- Job: frame for a low cellar window in the stone end wall of a 1:87 model house.
- Opening: 8.5 mm wide and 4 mm high at the wall's back, narrowing outward by 1 degree a side. The wall is 2 mm thick.
- Entry: from inside the house, before the wall is put up.
- Look: white, unpainted, deep in the stonework.
- Behind it: a clear pane of 10 x 6 x 0.2 mm needs a flat seat.
- Room: a lip on the wall's back runs 4.1 mm above the opening's centre.
- Load: only the push that seats it.
- Quantity: two in each house, 20,000 a year.

Nothing loads this frame, so fit and looks decide it. The body measures 8.26 x 3.76 mm, which leaves 0.12 mm a side, and tapers with the opening. It is 1.1 mm deep, so its face ends 0.9 mm inside the wall's and gives the shadow of a thick stone wall.

A flange of 11.1 x 6.6 mm, 0.9 mm thick, stops it at that depth and gives the pane its seat. Its top edge is 3.3 mm above the centre, 0.8 mm below the lip.

The border is 0.9 mm wide and leaves a light of about 6.5 x 2 mm. I leave out glazing bars, as the light is already so low. The light narrows outward by 1 degree, so a core draws out through the back.

It is injection moulded in white HIPS, gated on the flange.

CAD program (FreeCAD, mm):

```python
"""Cellar window."""

import math

import FreeCAD as App
import Part
from FreeCAD import Vector

wall = 2
play = 0.12
draft = 1
window_corner = 0.8
cellar_recess = 0.9
cellar = (8.5, 4)
cellar_stile = 0.9
flange, flange_lap = 0.9, 1.3


def rectangle(length, width, z, corner=0):
    """A centred rectangular wire at height z, with rounded corners if asked."""
    x, y = length / 2 - corner, width / 2 - corner
    wire = Part.makePolygon(
        [
            Vector(-x, -y, z),
            Vector(x, -y, z),
            Vector(x, y, z),
            Vector(-x, y, z),
            Vector(-x, -y, z),
        ]
    )
    if corner:
        return Part.Face(wire).makeOffset2D(corner).Faces[0].OuterWire
    return wire


def drafted(length, width, start, end, corner=0):
    """A block that narrows by the draft from z = start to z = end."""
    inset = abs(end - start) * math.tan(math.radians(draft))
    outline = rectangle(length, width, start, corner)
    tip = rectangle(
        length - 2 * inset, width - 2 * inset, end, max(corner - inset, 0)
    )
    return Part.makeLoft([outline, tip], True, True)


def frame(opening, height, corner):
    """An insert that enters its opening from behind. Its flange bears on the panel's back at Z = 0."""
    plug = drafted(
        opening[0] - 2 * play, opening[1] - 2 * play, 0, height, corner
    )
    rim = [edge for edge in plug.Edges if edge.CenterOfMass.z > height - 0.01]
    plug = plug.makeFillet(corner / 3, rim)
    plate = drafted(
        opening[0] + 2 * flange_lap, opening[1] + 2 * flange_lap, 0, -flange
    )
    return plate.fuse(plug)


height = wall - cellar_recess
light = drafted(
    *[size - 2 * (play + cellar_stile) for size in cellar], -flange, height
)

result = frame(cellar, height, window_corner).cut(light).removeSplitter()
Part.show(result)
```
